Four upright rods of 16 mm keep a robot's lifting plate centred over a stroke of 60 mm, and each needs a guide in the plate: 800 a year. Heights count from the plate's underside with the deck lowered. The plate is 20 thick, with a 23 mm hole round each rod and four M4 threads on a 31 mm circle. The rod runs from -59 to +43, with a 3 mm rubber pad round its foot, on which the guide should come to rest. The rods may stand some tenths of a millimetre off their places. Each guide takes up to 800 N sideways, greased at assembly, and a turning deck passes at +46.

With the plate raised by 60 the rod ends 17 mm below its underside, so the guide has to hang down. I let it reach to -56, where it meets the rubber pad and ends the stroke. Then 39 mm of rod are still guided when raised: 800 / (39 x 16) = 1.3 MPa, light work for phosphor bronze on a steel rod.

The bore is 16.08. Above -7 it is 1 mm wider, since that part isn't needed to guide. The body is 22 across in the 23 mm hole, and the flange's holes are 5 mm for M4. So the sleeve can be slid down its rod, find its own place and only then be screwed tight; four fixed bores would bind on rods that stand slightly off. The flange is 39 across and 6 thick, well under the deck. Bore and flange are turned in one chucking, which keeps them square.

The model, in CadQuery:

```python
"""Guide sleeve. Its flange lies on the lifting plate, whose underside is z = 0. Once the plate is joined to the links that lift it, the sleeve is greased, slid down its rod through the lowered plate, and screwed tight."""

import cadquery as cq

LEAD = 0.5  # lead-in chamfers
PAD_T = 3
CHEEK_TOP = 140
GUIDE_D = 16
SLEEVE_D, SLEEVE_FLANGE, SLEEVE_FLANGE_T, SLEEVE_PCD, SLEEVE_FLOAT = 22, 39, 6, 31, 1  # its holes are wider by the float
FRAME_Z = 199
FRAME_T = 20
SLEEVE_RELIEF = -7  # the bore is wider above this


bore, r, flange, low, top = GUIDE_D / 2 + 0.04, SLEEVE_D / 2, SLEEVE_FLANGE / 2, CHEEK_TOP + PAD_T - FRAME_Z, FRAME_T + SLEEVE_FLANGE_T
sleeve = (
    cq.Workplane("XZ")
    .polyline([(bore + LEAD, low), (r - 0.3, low), (r, low + 0.3), (r, FRAME_T), (flange, FRAME_T), (flange, top - LEAD), (flange - LEAD, top),
               (bore + LEAD, top), (bore + LEAD, SLEEVE_RELIEF + 1), (bore, SLEEVE_RELIEF), (bore, low + LEAD)])
    .close()
    .revolve(360, (0, 0, 0), (0, 1, 0))
    .faces(">Z")
    .workplane(origin=(0, 0, top))
    .polarArray(SLEEVE_PCD / 2, 45, 360, 4)
    .hole(4 + SLEEVE_FLOAT, SLEEVE_FLANGE_T)
)

result = sleeve
```
